Design the pipe that joins a pool cleaner's drive to its hose and turns with it. Heights are from the mouth of the fixed tube below. A housing ends at −62 mm; it has a 47 mm inside thread of pitch 3 and, above that, a 48.7 mm bore round an O-ring of 45 × 2 mm centred at −65.8 mm. Screwing in must squeeze a slotted ring, whose cone narrows upward from 42.1 mm diameter at −87.7 mm, 28° to the axis.

A bush of 52.4 mm bore carries the pipe at 1.5 mm, and a collar at 7.1 mm holds it down through a 2.4 mm washer of 50 mm diameter, with 0.7 mm of float. The faces of bush and washer that the pipe runs on slope by 6° and near each other outward; these sizes hold at the bush's bore and the washer's rim. The collar's bore is 39.6 mm up to 35 mm, and it goes on from the top. An inner pipe of 25 mm ends at 183 mm and needs a 2.5 mm gap all round. The hose cuff fits a taper from 38.8 to 36.2 mm over about 50 mm. Pull 100 N; sun and chlorine; 30,000 a year.

Thread, bearing and hose end sit on one ASA moulding 281 mm long, so there is no joint to leak or pull apart.

The lower end has the thread, an O-ring groove 2.7 mm wide, and inside it a cone that matches the ring's. Between bush and collar stands a flange of 57.4 mm. It is about 2.5 mm thick at 51 mm diameter, which with the washer leaves the 0.7 mm of float. Its faces slope by 6°, so the side halves of the mould draw off them. The journal above is 39 mm, and all beyond it stays under 39.6 mm so that the collar slips over.

The bore widens from 30 mm at the tip toward the foot, so a long core draws from there and the gap round the inner pipe never falls below 2.5 mm. Three lugs at the top centre that pipe.

A pull square to the tip is the worst bending: 100 N × 155 mm on 1,835 mm³, just above the journal, gives 8.4 MPa.

The model, in FreeCAD:

```python
"""Outer pipe. Its origin is its lower end, 88 mm below the fixed tube's mouth; stations are heights that put that mouth at 300."""

import math
import FreeCAD as App
import Part
from FreeCAD import Vector

CORE_DRAFT = math.tan(math.radians(0.55))
FLANGE_SLOPE = math.tan(math.radians(6))  # of round faces that side halves form
LEAD, THREAD_DEPTH, RIDGE = 3, 1, (1.9, 0.7)
CHASSIS_END = 300
CASSETTE_END = 238
CANTILEVER_R = 22.5
PIPE_THREAD, PIPE_THREAD_AT, PIPE_LOW = 47, 218.5, 212
ORING_D = 45
ORING_AT = 234.2
ORING_ROOM = (1.6, 2.7)
ORING_STRETCH = 0.25  # of its radius, so that it sits tight in its groove
GLAND_R = ORING_D / 2 + ORING_STRETCH + ORING_ROOM[0]
INNER_D = 25
INNER_AT = 183
INNER_L = 300
WASHER_R = 25
BUSH_BORE_R = 26.2
BUSH_T = 1.5
THRUST_AT, THRUST_R, THRUST_T = CHASSIS_END + BUSH_T, 28.7, 2.5
PIPE_R, JOURNAL_R, PIPE_TIP, PIPE_TIP_BORE_R = 18.5, 19.5, 493, 15
CUFF_FROM, CUFF_D = 441, (38.8, 36.2)  # taper for the push cuff of 38 mm (1-1/2 in) sectional pool hose
COLLAR_END = 335


def oblong(x, y, length, width, z):
    """A closed rectangle about x, y at height z."""
    points = [Vector(x + i * length / 2, y + j * width / 2, z) for i, j in ((-1, -1), (1, -1), (1, 1), (-1, 1))]
    return Part.makePolygon(points + points[:1])


def tapered(x, y, length, width, low, high, draft):
    """A rectangle raised from low to high, narrowing by the draft."""
    by = 2 * abs(high - low) * draft
    return Part.makeLoft([oblong(x, y, length, width, low), oblong(x, y, length - by, width - by, high)], True, True)


def turned(points, base=0):
    """A profile of radius and station, for a piece whose origin lies at the base station."""
    ring = [Vector(r, 0, s - base) for r, s in points]
    return Part.Face(Part.makePolygon(ring + ring[:1]))


def ridge(root, crest, low, turns):
    """The turns of a right-hand thread's ridge from radius root to radius crest, whose middle starts at height low."""
    foot = root + math.copysign(0.4, root - crest)
    section = turned([(-foot, -RIDGE[0] / 2), (-root, -RIDGE[0] / 2), (-crest, -RIDGE[1] / 2), (-crest, RIDGE[1] / 2),
                      (-root, RIDGE[0] / 2), (-foot, RIDGE[0] / 2)])
    helix = Part.makeHelix(LEAD, LEAD, crest)
    helix.rotate(Vector(0, 0, 0), Vector(0, 0, 1), 180)
    turn = Part.Wire(helix.Edges).makePipeShell([section.OuterWire], True, True)
    return [turn.translated(Vector(0, 0, low + k * LEAD)) for k in range(turns)]


def outside_thread(diameter, low):
    return ridge(diameter / 2 - THREAD_DEPTH - 0.1, diameter / 2 - 0.1, low, 3)


def dished(radius, start):
    """How far the swivel's cones rise from the radius start to that radius."""
    return (radius - start) * FLANGE_SLOPE


def grip_cone(station):
    """The cone on which the outer pipe squeezes the slotted ring."""
    return CANTILEVER_R - 1.3 - 0.54 * (station - PIPE_LOW)


lugs_from, shank = INNER_AT + INNER_L - 24, CASSETTE_END + 6
bore = lambda s: PIPE_TIP_BORE_R + (PIPE_TIP - s) * CORE_DRAFT
root, land, floor = PIPE_THREAD / 2 - THREAD_DEPTH - 0.05, GLAND_R - 0.2, GLAND_R - ORING_ROOM[0]
low, high = ORING_AT - ORING_ROOM[1] / 2, ORING_AT + ORING_ROOM[1] / 2
under, over = lambda r: (r, THRUST_AT + dished(r, BUSH_BORE_R)), lambda r: (r, THRUST_AT + THRUST_T - dished(r, WASHER_R))
profile = turned([(grip_cone(PIPE_LOW), PIPE_LOW), (root - 0.4, PIPE_LOW), (root, PIPE_LOW + 0.6), (root, low - 2.4),
                  # groove of the O-ring, and the swivel's flange
                  (land, low - 1.2), (land, low - 0.15), (floor, low), (floor, high), (land, high + 0.15), (land, high + 1.5),
                  (JOURNAL_R + 0.3, shank), (JOURNAL_R, THRUST_AT - 2), under(JOURNAL_R + 1.2), under(THRUST_R), over(THRUST_R),
                  over(JOURNAL_R), (JOURNAL_R, COLLAR_END), (PIPE_R, COLLAR_END + 3), (PIPE_R, CUFF_FROM - 1.5),
                  (CUFF_D[0] / 2, CUFF_FROM), (CUFF_D[1] / 2, PIPE_TIP - 1.2), (CUFF_D[1] / 2 - 0.9, PIPE_TIP),
                  (PIPE_TIP_BORE_R, PIPE_TIP), (bore(shank), shank), (grip_cone(PIPE_LOW + 2) - 0.4, high),
                  (grip_cone(PIPE_LOW + 2), PIPE_LOW + 2)], PIPE_LOW)
pipe = profile.revolve(Vector(0, 0, 0), Vector(0, 0, 1), 360)

# three lugs centre the inner pipe and keep the ring gap open; they run out to the tip, so that the core draws
lug = INNER_D / 2 + 0.15
section = turned([(bore(lugs_from) + 0.5, lugs_from + 1), (lug + 0.25, lugs_from + 12), (lug, PIPE_TIP),
                  (PIPE_TIP_BORE_R + 0.5, PIPE_TIP)], PIPE_LOW)
blade = section.translated(Vector(0, -1.5, 0)).extrude(Vector(0, 3, 0)).common(
    tapered(lug, 0, 20, 2, PIPE_TIP - PIPE_LOW, lugs_from - PIPE_LOW, CORE_DRAFT))
blade = blade.Solids[0]
pipe = pipe.multiFuse([blade.rotated(Vector(0, 0, 0), Vector(0, 0, 1), a) for a in (60, 180, 300)]).removeSplitter()

pipe = pipe.multiFuse(outside_thread(PIPE_THREAD, PIPE_THREAD_AT - PIPE_LOW))

result = pipe
Part.show(result)
```
